This cover closes the wiring room on the side of a robot's elbow and holds the gland where the harness enters.

- Datum: the harness's axis on the joint face; x forward, y up.
- The joint face reaches from x = -67 to 62 and from y = -40 to 110, tapering toward the bottom.
- M4 threads in it: (-31, -29), (31, -29), (53, 72), (-58, 70).
- The harness sleeve is 36 mm across and enters square to the face. Its gland has a flange 50 wide and 62 high, with four M4 screws at (±16, ±25), which reach 7 mm into the cover.
- The gland's seat may stand up to 35 mm off the joint face.
- Loads: the moving sleeve's pull, and knocks.
- Weld spatter and splashes. The room may drain, but screw holes must not leak into it.
- 600 a year.

The shape is a shallow hood with one thick place for the gland. Sand casting in A356 gives both in one piece at 600 a year, with draft on its rim.

The gland's seat stands 30 mm out, and the sides slope up to it from a 9 mm rim, which leaves few ledges for spatter. The metal is about 5 mm thick at the rim and grows to 13 mm under the gland. The M4 threads, with their drill run-out, end about 2 mm short of the room, so they hold the sleeve's pull and don't leak.

A 37 mm hole passes the 36 mm sleeve. The four cover screws go down through 15 mm bosses, and their heads seat 7 mm above the joint, so ordinary M4 x 16 screws will do. Apart from its holes, only the joint face and the gland's seat are machined.

The model, in build123d:

```python
"""Elbow cover, its joint face on z = 0 and its outside toward +z. x is forward and y up, but the harness's axis lies at (169, 128)."""

import math
from collections import namedtuple
from functools import cache
from build123d import *

UP = Rot(0, 0, 0)
DOWN = Rot(180, 0, 0)
RIGHT = Rot(90, 0, 0)
DRAFT = 1.5  # of sand castings, degrees
STOCK = 2.5  # on cast faces that are machined
Thread = namedtuple("Thread", "pitch clearance counterbore head key")
METRIC = {3: Thread(0.5, 3.4, 6, 5.5, 2.5), 4: Thread(0.7, 4.5, 8, 7, 3), 5: Thread(0.8, 5.5, 9.5, 8.5, 4), 6: Thread(1, 6.6, 11, 10, 5), 8: Thread(1.25, 9, 14, 13, 6), 10: Thread(1.5, 11, 17.5, 16, 8),
          12: Thread(1.75, 13.5, 20, 18, 10)}
Screws = namedtuple("Screws", "m length grip places")  # places: under the heads, +z outward; grip: from there to the tapped face


def moved(screws, place):
    return screws._replace(places=[place * p for p in screws.places])


def square(x, y, z=0):
    return [Pos(i * x, j * y, z) for i in (-1, 1) for j in (-1, 1)]


def oblong(x, y, long, wide, radius):
    """An outline is a list of circles (x, y, radius) that it wraps anticlockwise; a negative radius is a hollow."""
    return [(x + i * (long / 2 - radius), y + j * (wide / 2 - radius), radius) for i, j in ((-1, -1), (1, -1), (1, 1), (-1, 1))]


CONDUIT_D = 36
GLAND_SIZE, GLAND_HOLE = (62, 50, 5), CONDUIT_D + 1
GLAND_SCREWS = Screws(4, 12, GLAND_SIZE[2], square(25, 16, GLAND_SIZE[2]))
SIDE_BOX = [(142, 104, 16), (196, 104, 16), (217, 200, 14), (206, 226, 12), (122, 226, 12), (114, 198, 12)]
SIDE_BOX_Y, SIDE_COVER_HIGH, SIDE_COVER_RIM = -90, 30, 9
SIDE_COVER_SCREWS = Screws(4, 16, 7, [Pos(x, SIDE_BOX_Y - 7, z) * RIGHT for x, z in ((138, 99), (200, 99), (222, 200), (111, 198))])
SIDE_GLAND = Pos(169, SIDE_BOX_Y - SIDE_COVER_HIGH, 128) * RIGHT
ELBOW_GLAND = SIDE_GLAND * Rot(0, 0, 90)
SIDE_CROWN = [(SIDE_GLAND.position.X + x, SIDE_GLAND.position.Z + z, 5) for x, z in ((-11, -21), (11, -21), (23, 0), (11, 25), (-11, 25), (-23, 0))]


def tangents(circles, inset=0):
    """For each circle of an outline: its centre, its radius, and the angles at which the outline meets and leaves it."""
    circles = [(x, y, r - inset) for x, y, r in circles]
    normals = []
    for (x0, y0, r0), (x1, y1, r1) in zip(circles, circles[1:] + circles[:1]):
        normals.append(math.atan2(y1 - y0, x1 - x0) - math.acos((r0 - r1) / math.hypot(x1 - x0, y1 - y0)))
    return [(x, y, r, a, a + (b - a) % math.tau - math.tau * (r < 0)) for (x, y, r), a, b in zip(circles, normals[-1:] + normals, normals)]


def outline(circles, inset=0):
    """The face inside an outline of arcs and their common tangents."""
    arcs = [[Vector(x + r * math.cos(t), y + r * math.sin(t)) for t in (a, (a + b) / 2, b)] for x, y, r, a, b in tangents(circles, inset)]
    edges = []
    for arc, following in zip(arcs, arcs[1:] + arcs[:1]):
        edges += [Edge.make_three_point_arc(*arc), Edge.make_line(arc[2], following[0])]
    return Face(Wire(edges))


def drafted(circles, high, place=UP, inset=0, edge=0, draft=DRAFT):
    """An outline raised along z (or sunk, if high is negative) with draft, its far edge rounded."""
    far = Pos(0, 0, high) * outline(circles, inset + abs(high) * math.tan(math.radians(draft)))
    solid = Solid.make_loft([outline(circles, inset).outer_wire(), far.outer_wire()], ruled=True)
    if edge:
        solid = solid.fillet(edge, solid.faces().sort_by(Axis.Z)[-1 if high > 0 else 0].edges())
    return place * solid


def boss(diameter, high, place=UP, draft=DRAFT):
    return place * Solid.make_cone(diameter / 2, diameter / 2 - high * math.tan(math.radians(draft)), high)


def rod(diameter, low, high, place=UP):
    return place * Solid.make_cylinder(diameter / 2, high - low, Plane.XY.offset(low))


def block(x0, x1, y0, y1, z0, z1):
    return Solid.make_box(x1 - x0, y1 - y0, z1 - z0, Plane.XY.shift_origin((x0, y0, 0)).offset(z0))


def revolved(profile, place=UP):
    """A profile of (diameter, z) turned about z. A third number chamfers that corner."""
    points = []
    for before, (d, z, *size), after in zip(profile[-1:] + profile, profile, profile[1:] + profile[:1]):
        here = Vector(d / 2, 0, z)
        points += [here + (Vector(p[0] / 2, 0, p[1]) - here).normalized() * size[0] for p in (before, after)] if size else [here]
    return place * Solid.revolve(Face(Wire.make_polygon(points)), 360, Axis.Z)


def cut(*tools):
    add(list(tools), mode=Mode.SUBTRACT)


def spot(places, diameter, above=2 * STOCK):
    """Spot faces: all that stands above each place is taken off."""
    cut(*(rod(diameter, 0, above, p) for p in places))


def drill(places, diameter, depth):
    cut(*(rod(diameter, -depth, 0, p) for p in places))


def clearance(screws, sunk=0, depth=None):
    """Clearance holes, counterbored from `sunk` above the heads' seats."""
    drill(screws.places, METRIC[screws.m].clearance, depth or screws.grip)
    if sunk:
        spot(screws.places, METRIC[screws.m].counterbore, sunk)


def tap(places, m, depth, pitch=None):
    """Blind threads, with the tapping drill's run-out under them."""
    pitch = pitch or METRIC[m].pitch
    floor = depth + 2 * pitch
    cut(*(revolved([(0, 0), (0, -floor - 0.3 * (m - pitch)), (m - pitch, -floor), (m - pitch, -depth), (m, -depth), (m, 0)], p) for p in places))


def mouths(screws):
    return [p * Pos(0, 0, -screws.grip) for p in screws.places]


def thread_depth(screws):
    return screws.length - screws.grip + 2 * METRIC[screws.m].pitch


def tapped(screws, through=0):
    """The threads that a set of screws goes into: blind, or through a wall of that thickness."""
    if through:
        drill(mouths(screws), screws.m, through)
    else:
        tap(mouths(screws), screws.m, thread_depth(screws))


def elbow_cover_room():
    sections = ((-STOCK, outline(SIDE_BOX, 5)), (SIDE_COVER_RIM - 3, outline(SIDE_BOX, 6)), (SIDE_COVER_HIGH - 13, outline(SIDE_CROWN, 3)))
    return Solid.make_loft([(Pos(0, 0, z) * face).outer_wire() for z, face in sections], ruled=True)


@cache
def elbow_cover_casting():
    """The faceted cover of the elbow's wiring, on its joint face."""
    peak = SIDE_GLAND.position
    with BuildPart() as cover:
        add(drafted(SIDE_BOX, SIDE_COVER_RIM + STOCK, Pos(0, 0, -STOCK)))
        add(Solid.make_loft([(Pos(0, 0, SIDE_COVER_RIM) * outline(SIDE_BOX, 1)).outer_wire(), (Pos(0, 0, SIDE_COVER_HIGH) * outline(SIDE_CROWN)).outer_wire()], ruled=True))
        add(drafted(oblong(peak.X, peak.Z, GLAND_SIZE[1] + 2, GLAND_SIZE[0] + 2, 8), SIDE_COVER_HIGH + STOCK))
        cut(elbow_cover_room() - [boss(15, 20, Pos(p.position.X, p.position.Z, 16) * DOWN, draft=2) for p in SIDE_COVER_SCREWS.places])
    return cover.part


SIDE_COVER = Pos(0, SIDE_BOX_Y, 0) * RIGHT

with BuildPart() as cover:
    add(elbow_cover_casting())
    cut(block(90, 250, 70, 260, -10, 0), block(90, 250, 70, 260, SIDE_COVER_HIGH, 50))
    clearance(moved(SIDE_COVER_SCREWS, SIDE_COVER.inverse()), sunk=SIDE_COVER_HIGH)
    drill([SIDE_COVER.inverse() * SIDE_GLAND], GLAND_HOLE, SIDE_COVER_HIGH)
    tapped(moved(GLAND_SCREWS, SIDE_COVER.inverse() * ELBOW_GLAND))

result = cover.part
```
